Between a prosthetic socket and its alignment joint, four screw heads and a bare stem need a cover that comes off by hand. Heights are from the stem's lower end, in mm.

- Stem: 40 diameter, up to a flange at height 49. A round groove, 0.6 deep with a 3 radius and 35° flanks, lies at 38.5.
- Four screw heads, 10 diameter and 6 high, hang under the flange on a 36 square.
- Socket: lower edge at height 42, 64 outside, 62 inside.
- Joint below: tilts 7°, so nothing may reach under height 0.
- For removal, the joint is parted first, as its lower half is 44 across. The cover then slides down over a dome rim of 38.5 diameter.
- No load but its own weight and a knock.
- It must not rattle, and needs no tool.
- 50 a year.

Clips that flex, a tapering outside and a small number point to printed nylon, PA12 in black.

Four fingers are cut free inside the wall, each 19 mm long and 2 thick. Their barbs match the groove's rounded section and bend out 0.6 mm in all to leave it. Each finger is curved, so its inner corners lie 1.46 mm from the axis it bends about. With 15.5 mm from root to barb, the strain there is 3 × 1.46 × 0.6 / 15.5² = 1.1%, which nylon bears many times. The shallow flanks let the barbs cam out at a hand's pull, estimated at 18 N. It peaks with the fingers bent out by 0.43 mm, where each presses with 6.1 N and the barb's round has eased the slope to 19°; with friction of 0.3 that makes 4 × 6.1 × 0.73 = 18 N. Off the stem they stand on a 38.8 mm circle and so pass the dome's rim.

The bore is 40.6 mm, for printing tolerance. The outside grows from 44 mm at the joint to 63 at the socket, in shallow steps. Four lugs rise between the screw heads and stop on the flange, which sets the height when the collar is pushed on.

The barbs lie at height 38, 0.5 mm below the groove's middle. Level with it they would just fill the groove with no spring left over, and a barb printed 0.1 mm short would let the collar rattle. At 38 the groove's lower edge keeps them bent out by 0.3 mm, and they draw the lugs up onto the flange: each presses with 4.5 N on a slope of 26°, and against friction of 0.3 that still lifts with 4 × 4.5 × 0.16 = 2.9 N, where the collar weighs 0.4 N.

The wall ends at 41.5, with lugs 7.5 high. At 42 its top face would meet the socket's edge just as the lugs meet the flange, and either might stop the collar; the gap of 0.5 mm leaves that to the lugs.

The model, in CadQuery:

```python
"""Collar."""

import math
import cadquery as cq

ADAPTER_Z = 349  # the stem's lower end; this height and the next count from the floor
SOCKET_Z = 391  # lower edge of the socket
STEM_D = 40
SKIRT_H = 7
COLLAR_GAP = 0.5  # keeps the wall off the socket's edge, so that only the lugs stop the collar
COLLAR_H = SOCKET_Z - ADAPTER_Z - COLLAR_GAP
PRINT_PLAY = 0.3
COLLAR_ROWS = [(0, 22), (2.5, 24.8), (7, 26), (14, 26.4), (21, 26.8), (28, 27.4), (35, 28.6), (COLLAR_H, 31.5)]
COLLAR_LAP = 0.3
COLLAR_LUG = (4, 14)  # four lugs reach up between the screws' heads, and stop on the flange
FINGER_L, FINGER_T, FINGER_ARC, FINGER_GAP = 19, 2, 30, 1.2  # four sprung fingers inside the collar
CLIP_Z, CLIP_DEPTH, CLIP_R, CLIP_ANGLE = 38.5, 0.6, 3, 35  # their barbs clip into this round groove in the adapter's stem
CLIP_DROP = 0.5  # the barbs lie so far below the groove's middle, stay bent out, and draw the lugs onto the flange


def rounded(corners):
    """A sketch from corners (x, y) or (x, y, radius)."""
    points = [c[:2] for c in corners]
    sketch = cq.Sketch().polygon([*points, points[0]])
    for x, y, r in (c for c in corners if len(c) > 2):
        sketch = sketch.vertices(cq.selectors.NearestToPointSelector((x, y, 0))).fillet(r).reset()
    return sketch


def turned(corners, arc=360):
    """Revolves a half section of corners (radius, z) about Z."""
    return cq.Workplane("XZ").placeSketch(rounded(corners)).revolve(arc, (0, 0, 0), (0, 1, 0))


def clip_corners(r, drop=0):
    """The section of the stem's groove, and of a barb that lies in it, lower by a drop, out to a radius."""
    angle = math.radians(CLIP_ANGLE)
    apex = STEM_D / 2 - CLIP_DEPTH - CLIP_R * (1 / math.cos(angle) - 1)
    half = (r - apex) / math.tan(angle)
    return [(r, CLIP_Z - drop - half), (apex, CLIP_Z - drop, CLIP_R), (r, CLIP_Z - drop + half)]


# It clips on and pulls off by hand, with about 18 N, and then bares the four anchor screws
bore, root = STEM_D / 2 + PRINT_PLAY, COLLAR_H - FINGER_L
back = bore + FINGER_T
room_arc = FINGER_ARC + 2 * math.degrees(FINGER_GAP / bore)
room = turned([(bore - 1, root), (back + FINGER_GAP, root), (back + FINGER_GAP, COLLAR_H), (bore - 1, COLLAR_H)], room_arc)
finger = turned([(bore, root), (back, root), (back, COLLAR_H), (bore, COLLAR_H), *clip_corners(bore, CLIP_DROP)[::-1]], FINGER_ARC)
laps = [p for z, r in COLLAR_ROWS[2:-1] for p in ((r + COLLAR_LAP / 2, z - COLLAR_LAP), (r - COLLAR_LAP / 2, z + COLLAR_LAP))]

part = turned([(bore, 0), COLLAR_ROWS[0][::-1], (*COLLAR_ROWS[1][::-1], 4), *laps, COLLAR_ROWS[-1][::-1], (bore + 1, COLLAR_H), (bore, COLLAR_H - 1)])
lugs = (
    cq.Workplane("XY", origin=(0, 0, COLLAR_H))
    .polarArray(bore + 2 + COLLAR_LUG[0] / 2, 0, 360, 4)
    .rect(*COLLAR_LUG)
    .extrude(SKIRT_H + COLLAR_GAP)
)
part = part.union(lugs)
for angle in (45, 135, 225, 315):
    part = part.cut(room.rotate((0, 0, 0), (0, 0, 1), angle - room_arc / 2))
    part = part.union(finger.rotate((0, 0, 0), (0, 0, 1), angle - FINGER_ARC / 2))

result = part
```
